- Closes a hydraulic oil tank at the top; a second copy, turned half round, is its floor.
- The tank's wall is a rectangle, 1,100 × 550 mm outside, of 6.35 mm steel. Datum: its middle.
- Top: a 150 kg valve block returns its oil through a 150 mm passage at +280 mm on the long axis, which a drop pipe 168 mm across continues below. Two M16 bolts, 175 mm to either side of the passage, reach 15 mm below its base.
- Floor: a strainer 148 mm across goes in through the same passage, with the same bolts.
- At −300 mm on the long axis stands a 70 mm boss for an M36 breather or drain plug.
- 1.55 m of oil between the two; road shocks.
- 200 a year.

Top and floor need the same passage, bolts and boss, so one plate does both jobs and the shop keeps a single program.

The bolts decide the thickness. They reach 15 mm into the plate, and 19.05 mm of S355 holds that thread without welded nuts. The plate also carries the valve block without ribs.

It measures 1,120 × 570 mm and stands 10 mm over the wall all round, which makes a ledge for a fillet weld from outside. The corners have a radius of 25 mm.

The 150 mm hole passes the strainer with 1 mm a side. A 39 mm hole under the boss clears the M36 thread. Outline and holes are cut together, then the two M16 holes are tapped. They go right through, so their bolts need sealing compound.

The model, in CadQuery:

```python
"""Oil tank lid, drawn where it sits on the truck: the tank's middle is at x = 2650, y = 1745, its long axis runs along x, and the plate's underside is at z = 3150."""

import cadquery as cq

SIDES = (-1, 1)  # either side of the passage, along x
T19 = 19.05
CLEAR = {6: 6.6, 12: 13.5, 16: 17.5, 20: 22, 24: 26, 30: 33, 36: 39}  # clearance holes; a hole of a bolt's own size is tapped
TANK_IN = 1470
OIL_Z = (1600, 3150)
OIL_X = 2650
OIL_PORT = (OIL_X + 280, TANK_IN + 275)
OIL_PLUG = (OIL_X - 300, TANK_IN + 275)
TANK_THREAD = 36  # M36x3 in the boss for the breather or drain plug
VALVE_BOLTS = [(OIL_PORT[0] + s * 175, OIL_PORT[1]) for s in SIDES]
OIL_PORT_D = 150

t = T19
z = OIL_Z[1]

result = (
    cq.Workplane("XY", origin=(OIL_X, TANK_IN + 275, z))
    .rect(2 * 560, 570)
    .extrude(t)
    .edges("|Z")
    .fillet(25)
    .faces(">Z")
    .workplane(origin=(0, 0, 0))
    .pushPoints([OIL_PLUG])
    .hole(CLEAR[TANK_THREAD])
    .pushPoints([OIL_PORT])
    .hole(OIL_PORT_D)
    .pushPoints(VALVE_BOLTS)
    .hole(16)
)
```
